- Supports the end of a thin robot deck where it overhangs its main supports.
- Datum: the deck's underside, on the robot's centre; x runs to the end.
- Deck: 2.5 mm stainless sheet, flat to x = 350, edge at 355.
- Two stainless angles under the deck end at x = 260 and cover |y| = 143 to 203.
- A slot in the deck must stay open: x = 295 to 303, |y| up to 155.
- A laser scanner's round head, 70 mm across, stands just under the deck at x = 301, y = 208.
- The scanner looks out below the deck's turned edge, which reaches 10.5 mm down. Nothing may hang lower.
- Load: 750 N spread along the end edge.
- 120 a year.

The overhang needs a beam along its edge and a way back to the angles, round a slot and a scanner. A flat U does this in one piece, laser-cut from 6 mm 304, which welds to the deck. At 6 mm it stays above the deck's edge and out of the scan.

The cross bar lies from x = 310 to 345, clear of both the slot and the deck's bend. Two legs run back and butt against the angles' ends. They are 28 mm wide there and narrow to 10 mm from x = 290 on. Their outer edge at |y| = 170 then passes the scanner's head by 3 mm. Both legs are alike, so the piece can't be welded in the wrong way up.

The necks are the weak place, where the slot also cuts the sheet. At x = 295 the moment is 750 x 60 = 45 N m. Legs and remaining sheet together have about 370 mm³, so the stress is near 120 MPa, and 304 yields at about 210. Corners beyond the root have 8 mm radii.

CAD program (OpenSCAD, mm):

```openscad
// Deck stiffener. Carries an overhang back to the angles, above the scan. Origin: at the robot's centre, on the stiffener's own underside, 6 below the deck's.

$fn = 96;

ANGLE_L = 520;
DOUBLER_T = 6;
STIFFENER = [310, 345];
STIFFENER_LEGS = [160, 188];
STIFFENER_NECK = [290, 170];  // from this x on, its legs pass inboard of the scanner's head
FILLET_R = 8;

near = STIFFENER[0];
far = STIFFENER[1];
inner = STIFFENER_LEGS[0];
outer = STIFFENER_LEGS[1];
root = ANGLE_L / 2;

// One side of the plan, from the rounded far corner round to the near edge
half = [
    for (i = [0 : $fn / 4])
        let (a = i * 360 / $fn)
        [far - FILLET_R, STIFFENER_NECK[1] - FILLET_R] + FILLET_R * [cos(a), sin(a)],
    STIFFENER_NECK,
    [root, outer],
    [root, inner],
    [near, inner]
];

module plan() {
    // Rounds the inner corners, at the necks and between the legs
    offset(r = -FILLET_R)
        offset(delta = FILLET_R)
            polygon(concat(
                half,
                [for (i = [len(half) - 1 : -1 : 0]) [half[i][0], -half[i][1]]]
            ));
}

linear_extrude(height = DOUBLER_T)
    plan();
```
